On a drone's guard, two bonded 8 mm brace tubes hold a 10 mm carbon rod part-way along. With x outward along the rod, y to the left across it and z upward, the braces leave the joint's centre along (-0.03, 0.95, 0.31) and (-0.32, -0.83, 0.46), and their ends start 11 mm from it. The rod must slide out when broken, with a screwdriver as the only tool. A 60 N knock on the rod's tip brings about 135 N to this joint. The space below the rod is free. This hand is needed 40 times a year.

The rod has to come out and the braces do not, so the joint treats them differently. The rod runs through a sleeve 28 mm long with a 10.2 mm bore, slit from end to end. One 2.2 mm tapping screw draws two lugs together across the 2.4 mm slit. The lugs hang underneath, clear of both braces and open to a screwdriver.

Each brace is bonded in a blind socket from 11 to 28 mm out, 17 mm deep, with 0.4 mm of play for epoxy. The socket's boss tapers from 14.6 mm at the root, where a knock bends it most, to 12.8 mm at the mouth. About 4 mm of nylon stays between a brace's end and the rod.

Two sockets at unrelated angles suit nylon powder printing, which needs neither supports nor a mould.

The part in build123d (millimetres):

```python
"""Front left corner sleeve."""

import math
from functools import cache
from build123d import *

BOND = 0.4
CLAMP_PLAY = 0.2  # in a slit socket, which closes on its tube before the lugs meet
LEAD = 0.5  # lead-in at the mouth of a socket
AXIS_Z = 210  # spine, crossbar and boom
FRONT = 0
ROD = (10, 1)
BRACE = (8, 1)
CLAMP_HOLES = (5, 2.7, 1.7)
SLIT, LUG_D, LUG_OUT, LUG_SPAN = 2.4, 6, 3.2, (-6.7, 3.7)  # a clamp's slit, and the lugs that its tapping screw draws together: diameter, distance from the bore, and ends
CROSS_X = 310
APEX_X = 150  # the struts aim at this point of the spine
MOTOR_Y = 207
LEG_Y = (176, 147)  # front, rear: the legs pass each other when folded
JUNCTION_Z = 119
CORNER_RISE, CORNER_BRACE_AT = (23, 26), (133, 148)
SIDE_DROOP = 5.5
SIDE_BRACE_AT = 115
END_ROD_Y = 148
END_BRACE_AT = 121
SOCKET_WALL = 2.2
SLEEVE_HALF = 14
SLEEVE_REACH = 28
UP = (Align.CENTER, Align.CENTER, Align.MIN)
DOWN = (Align.CENTER, Align.CENTER, Align.MAX)
X, Y, Z, ZERO = Vector(1, 0, 0), Vector(0, 1, 0), Vector(0, 0, 1), Vector(0, 0, 0)


def facing(point, way):
    """A place at point, with its z along way."""
    return Plane(origin=Vector(point), z_dir=Vector(way)).location


def barrel(start, way, d, near, far, mode=Mode.ADD):
    """A cylinder on the line from start along way, between two distances."""
    with Locations(facing(Vector(start) + way * near, way)):
        Cylinder(d / 2, far - near, align=UP, mode=mode)


def socket(start, way, tube, near, far, through=False, play=BOND):
    """The bore for a tube, with a lead-in at each open end."""
    r = (tube[0] + play) / 2
    barrel(start, way, 2 * r, near, far, Mode.SUBTRACT)
    for mouth, out in [(far, way)] + [(near, -way)] * through:
        with Locations(facing(Vector(start) + way * mouth, out)):
            Cone(r, r + LEAD, LEAD, align=DOWN, mode=Mode.SUBTRACT)


def boss_d(tube):
    return tube[0] + BOND + 2 * SOCKET_WALL


def tapered(start, way, root, mouth, near, far):
    """A boss that is thickest at its root, where a knock on its tube bends it most."""
    with Locations(facing(Vector(start) + way * near, way)):
        Cone(root / 2, mouth / 2, far - near, align=UP)


def clamp_at(start, way, distance, out):
    """The place of a clamp on a tube's axis: x along the tube, y out to the lugs, z toward the screw's head."""
    return Plane(Vector(start) + way * distance, way, way.cross(out)).location


def clamp_head(tube):
    """Where the clamp's screw seats."""
    return Pos(0, (tube[0] + BOND) / 2 + LUG_OUT, LUG_SPAN[1])


def pinch(place, tube, slit):
    """Two lugs on a socket, and the slit, from one end to the other, that their screw draws shut. The bore is cut afterwards."""
    head, (low, high) = clamp_head(tube), LUG_SPAN
    room, clearance, pilot = CLAMP_HOLES
    with Locations(place):
        with Locations((0, 0, low)):
            Box(LUG_D, head.position.Y, high - low, align=(Align.CENTER, Align.MIN, Align.MIN))
        with Locations(head):
            Cylinder(LUG_D / 2, high - low, align=DOWN)
            Cylinder(room / 2, tube[0], align=UP, mode=Mode.SUBTRACT)
            Cylinder(clearance / 2, high, align=DOWN, mode=Mode.SUBTRACT)
            Cylinder(pilot / 2, high - low, align=DOWN, mode=Mode.SUBTRACT)
        with Locations((slit[0], 0, 0)):
            Box(slit[1] - slit[0], head.position.Y + LUG_D, SLIT, align=(Align.MIN, Align.MIN, Align.CENTER), mode=Mode.SUBTRACT)


def slope(degrees, heading=X):
    """The direction that rises from heading by that angle."""
    return heading * math.cos(math.radians(degrees)) + Z * math.sin(math.radians(degrees))


SIDE_ROOT, SIDE_WAY = Vector(CROSS_X, MOTOR_Y, AXIS_Z), slope(-SIDE_DROOP, Y)
END_ROOT = Vector(CROSS_X, END_ROD_Y, AXIS_Z)


def junction(end):
    return Vector(CROSS_X, LEG_Y[end], JUNCTION_Z)


def heading(end):
    """Strut, leg and corner rod lie in one upright plane, which runs this way."""
    return Vector(CROSS_X - APEX_X, LEG_Y[end], 0).normalized()


def corner_way(end):
    return slope(CORNER_RISE[end], heading(end))


def corner_node(end):
    return junction(end) + corner_way(end) * CORNER_BRACE_AT[end]


def guard(kind):
    """The middle of the sleeve on a side or end rod, and that rod's direction."""
    return (SIDE_ROOT + SIDE_WAY * SIDE_BRACE_AT, SIDE_WAY) if kind == "side" else (END_ROOT + X * END_BRACE_AT, X)


def brace_line(end, kind):
    """A brace from the corner sleeve: its direction, its length, and the gap that is left at each node."""
    span = guard(kind)[0] - corner_node(end)
    length = round(span.length - 22)
    return span.normalized(), length, (span.length - length) / 2


def other_hand(part):
    with BuildPart() as mirrored:
        add(mirror(part, Plane.XZ, mode=Mode.PRIVATE))
    return mirrored.part


SLEEVE_CLAMP = (clamp_at(ZERO, X, 0, -Z), ROD)


def sleeve(braces):
    """A slit sleeve along x, clamped on a guard rod, with a socket for each (direction, start) of a brace."""
    with BuildPart() as part:
        barrel(ZERO, X, ROD[0] + 5, -SLEEVE_HALF, SLEEVE_HALF)
        chamfer(part.edges().filter_by(GeomType.CIRCLE), 0.6)
        for way, start in braces:
            tapered(ZERO, way, ROD[0] + 4.6, boss_d(BRACE), 0, SLEEVE_REACH)
        pinch(*SLEEVE_CLAMP, (-SLEEVE_HALF, SLEEVE_HALF))
        socket(ZERO, X, ROD, -SLEEVE_HALF, SLEEVE_HALF, through=True, play=CLAMP_PLAY)
        for way, start in braces:
            socket(ZERO, way, BRACE, start, SLEEVE_REACH)
    return part.part


@cache
def make_corner_sleeve(end, side):
    if side < 0:
        return other_hand(make_corner_sleeve(end, 1))
    across = Z.cross(heading(end))
    axes = (corner_way(end), across, corner_way(end).cross(across))
    return sleeve([(Vector(*[way.dot(a) for a in axes]), gap) for way, _, gap in (brace_line(end, kind) for kind in ("side", "end"))])


result = make_corner_sleeve(FRONT, 1)
```
